At each front corner of a drone's nose, something must hold two removable 8 mm guard rods and keep two plates 117 mm apart. Taking the corner at mid-height as datum, the rods enter from the side, 13 mm behind the front edge and 25 mm above and below the middle; M4 screws come through both plates at 51 mm inboard and 14 back, 9 inboard and 19.5 back, and 9 inboard and 6.5 back. A rotor of 342 mm radius turns about a point 5 mm inboard and 388 mm back, and needs 15 mm clearance. The rods fend off light touches only, with no rated load, must not shake loose, and are removed by hand tool from the front; rain and spray reach everything, and the year's need is 60, half for each side.

Two rod sockets, six plate screws and a curved rear face in one light block suit powder printing in PA12. At 60 a year a mould wouldn't pay.

The block is hollow, with 1.2 mm sides and a 1.6 mm top and bottom, and fills the full 117 mm so that it also props the plates. Its rear follows a 362 mm radius, 20 mm from the blades. It is symmetric about mid-height, so turned over it serves the other side.

Each socket is 8.2 mm in bore and 32 mm deep, in a 1.6 mm wall. It is cleared with an 8.2 mm drill after printing, because printed holes can come out 0.3 mm tight. An M4 set screw from the front crosses it 16 mm in and holds the rod; its nylon tip and locking patch keep it from shaking loose. All screws run in heat-set brass inserts, in 5.6 mm holes with 10 mm bosses, because threads cut in nylon would wear. A 14 × 113.8 mm window in the inboard end lets the powder out. It runs from floor to roof inside, so that the block also drains either way up: a 70 mm window would let the powder out too, but would stop 22 mm above the floor and leave up to 30 ml of spray standing in each block.

The part in CadQuery (millimetres):

```python
"""Nose socket, as it sits on the right side.

The origin is the drone's centre, at the block's mid-height; x points right, y ahead.
The nose's corner, from which the brief measures, lies at (385, 768, 0).
"""

import cadquery as cq

MOTOR_XY = 380                      # motor axes, from the centre along x and y
SHEET = 1.5
DECK_Z = 400                        # a height on the drone; only the differences below count here
GAP = 120                           # over both plates, from outer face to outer face
ROOF_Z = DECK_Z - SHEET             # top of the plate above the block
FLOOR_Z = ROOF_Z - GAP              # underside of the plate below the block
LAP_LOW, LAP_HIGH = FLOOR_Z + SHEET, ROOF_Z - SHEET         # the plates' inner faces, between which the block stands
LAP_GAP = LAP_HIGH - LAP_LOW
INSERT_D = 5.6
INSERT_HOLE = 9.5
INSERT_BOSS = 10
BAY_R = 362                         # the concave edges, about the motor axes
NOSE_Y, NOSE_HALF = 768, 385
SOCKET_X, SOCKET_SCREWS = 324, ((334, 754), (376, 748.5), (376, 761.5))
GUARD_D, GUARD_HALF, GUARD_DEEP = 8.2, 25, 32       # sockets of the 8 mm guard rods
SOCKET_MOUTH = (NOSE_HALF, 755)
GUARD_LOCK, GUARD_SEAT = 16, 13     # a set screw across each socket: from the mouth, its insert from the axis
WALL, SKIN = 1.6, 1.2               # printed walls under load; printed shells


def block(height, inset=0):
    """The socket's outline, drawn in by the inset, at mid-height."""
    bay = (
        cq.Workplane("XY")
        .center(MOTOR_XY, MOTOR_XY)
        .circle(BAY_R + inset)
        .extrude(height, both=True)
    )
    return (
        cq.Workplane("XY", origin=(SOCKET_X + inset, NOSE_Y - 40, 0))
        .box(NOSE_HALF - SOCKET_X - 2 * inset, 40 - inset, height, centered=(False, False, True))
        .cut(bay)
        .edges("|Z")
        .fillet(4 - inset)
    )


def insert_bosses(body, side):
    """For heat-set inserts, inward from the top (side 1) or the bottom (side -1)."""
    screws = cq.Workplane("XY", origin=(0, 0, side * LAP_GAP / 2)).pushPoints(SOCKET_SCREWS)
    bosses = screws.circle(INSERT_BOSS / 2).extrude(-side * (INSERT_HOLE + WALL))
    screws = cq.Workplane("XY", origin=(0, 0, side * LAP_GAP / 2)).pushPoints(SOCKET_SCREWS)
    holes = screws.circle(INSERT_D / 2).extrude(-side * INSERT_HOLE)
    return body.union(bosses).cut(holes)


def guard_sockets(body):
    """Tubes and bosses across a hollow block."""
    x, y = SOCKET_MOUTH

    def rods(diameter, depth):
        return (
            cq.Workplane("YZ", origin=(x, y, 0))
            .pushPoints([(0, GUARD_HALF), (0, -GUARD_HALF)])
            .circle(diameter / 2)
            .extrude(-depth)
        )

    def set_screws(diameter):
        return (
            cq.Workplane("XZ", origin=(x - GUARD_LOCK, y, 0))
            .pushPoints([(0, GUARD_HALF), (0, -GUARD_HALF)])
            .circle(diameter / 2)
            .extrude(-GUARD_SEAT)
        )

    return (
        body
        .union(rods(GUARD_D + 2 * WALL, GUARD_DEEP + WALL))
        .union(set_screws(INSERT_BOSS))
        .cut(set_screws(INSERT_D))
        .cut(rods(GUARD_D, GUARD_DEEP))
    )


socket = block(LAP_GAP).cut(block(LAP_GAP - 2 * WALL, SKIN))

# from floor to roof: lets out the powder, and water either way up
slot = cq.Workplane("XY", origin=(SOCKET_X, SOCKET_SCREWS[0][1], 0)).box(4 * WALL, 14, LAP_GAP - 2 * WALL)
socket = socket.cut(slot)

for side in (1, -1):
    socket = insert_bosses(socket, side)
socket = guard_sockets(socket)

result = socket
```
